This is the right front corner upright of a painted bathroom vanity. Heights are from the floor, other positions from the post's axis.

1. A foot ends at 127 mm with a 25 mm round socket, 46 mm deep. The stone top's bed is at 838 mm.
2. Rails 50 mm wide and 41 mm high end against the left and rear faces, centred at 147.5, 478.5 and 817.5 mm. Each rail end has two 10 mm bores. Front rails: 12 mm forward and 6.5 up, 12 mm back and 6.5 down. End rails: 12 mm left and 6.5 up, 12 mm right and 6.5 down.
3. A 22 mm board meets the left face, centred 9 mm behind the axis, with 10 mm bores at 690.5 and 778.5 mm.
4. An end panel's 10 mm tongue enters the rear face by 4.5 mm, centred 14 mm to the right, from 499 to 797 mm.
5. It carries up to 1,900 N downward in damp air. 300 a year.

The post has to gather six rails, a board and a panel, and pass the load to the foot. Mahogany, sawn 50 mm square with the grain upright, matches the rails' width. Under 1,900 N it sees only 0.9 MPa where the bores weaken it most, so the joints set the size.

The lower end runs on as a 24.9 mm round tenon, 45 mm long, with a 1.5 mm chamfer to start it in the socket. Being part of the post, it needs no separate dowel.

Fourteen 10 mm bores, 21 mm deep, take 40 mm dowels with 1 mm of glue room. Where rails meet at the corner, crossing bores lie 13 mm apart in height, which leaves 3 mm of wood. The panel groove is 10.2 mm wide and 5 mm deep, with round ends left by the cutter. Long edges are eased to 1.5 mm so that paint holds on them.

The model, in CadQuery:

```python
"""Right front post. z is the height over the floor; +x points to the rear and +y to the left."""

import cadquery as cq

HEIGHT = 838  # over the posts
POST, EASE, RAIL_H, FOOT_H, BAY_H = 50, 1.5, 41, 127, 298
SHELF_Z, BAY_Z = FOOT_H + RAIL_H, HEIGHT - RAIL_H - BAY_H
LEVELS = {"shelf": SHELF_Z - RAIL_H / 2, "case": BAY_Z - RAIL_H / 2, "top": HEIGHT - RAIL_H / 2}
PLAY, GROOVE = 0.2, 5  # play across a groove
DOWEL_D, DOWEL_L, GLUE_ROOM = 10, 40, 1
TENON_D = 25
TENON_L = 45
TENON_FIT = 0.1
TENON_CHAMFER = 1.5
DOWEL_SPREAD, DOWEL_STAGGER = 12, 6.5  # staggered, so that two rails' dowels pass each other in a post
PANEL_SET = 6
PANEL_TONGUE = 10
PANEL_Y = PANEL_SET + (PANEL_TONGUE - POST) / 2  # the tongue, from the middle of a post or rail
APRON_T = 22
APRON_H = 125
APRON_DOWEL_Z = 44
BORDER_T = 5
FRONT_PANEL_T = 18
FRONT_T = FRONT_PANEL_T + BORDER_T
APRON_Y, APRON_Z = FRONT_T + (APRON_T - POST) / 2, BAY_Z + BAY_H - APRON_H / 2
SIDES = (-1, 1)

# The two jointed faces; on each, y points up
x_face = cq.Workplane("YZ", origin=(POST / 2, 0, 0))
y_face = cq.Workplane(cq.Plane(origin=(0, POST / 2, 0), xDir=(-1, 0, 0), normal=(0, 1, 0)))

"""Dowel places on a face that a rail ends against."""
socket_dowels = [(s * DOWEL_SPREAD, z + s * DOWEL_STAGGER) for z in LEVELS.values() for s in SIDES]
apron_end_dowels = [(-APRON_Y, APRON_Z + s * APRON_DOWEL_Z) for s in SIDES]

upright = (
    cq.Workplane("XY", origin=(0, 0, FOOT_H))
    .rect(POST, POST)
    .extrude(HEIGHT - FOOT_H)
    .edges("|Z")
    .fillet(EASE)
)

"""The post runs on into its foot as a round tenon."""
tenon = (
    cq.Workplane("XY", origin=(0, 0, FOOT_H))
    .circle((TENON_D - TENON_FIT) / 2)
    .extrude(-TENON_L)
    .faces("<Z")
    .edges()
    .chamfer(TENON_CHAMFER)
)

groove_w = PANEL_TONGUE + PLAY
post = (
    upright.union(tenon)
    .copyWorkplane(x_face)
    .center(PANEL_Y, BAY_Z + BAY_H / 2)
    .slot2D(BAY_H + groove_w, groove_w, 90)  # the ends are round
    .cutBlind(-GROOVE)
    .copyWorkplane(x_face)
    .pushPoints(socket_dowels)
    .hole(DOWEL_D, DOWEL_L / 2 + GLUE_ROOM)
    .copyWorkplane(y_face)
    .pushPoints(apron_end_dowels + socket_dowels)
    .hole(DOWEL_D, DOWEL_L / 2 + GLUE_ROOM)
)

result = post
```
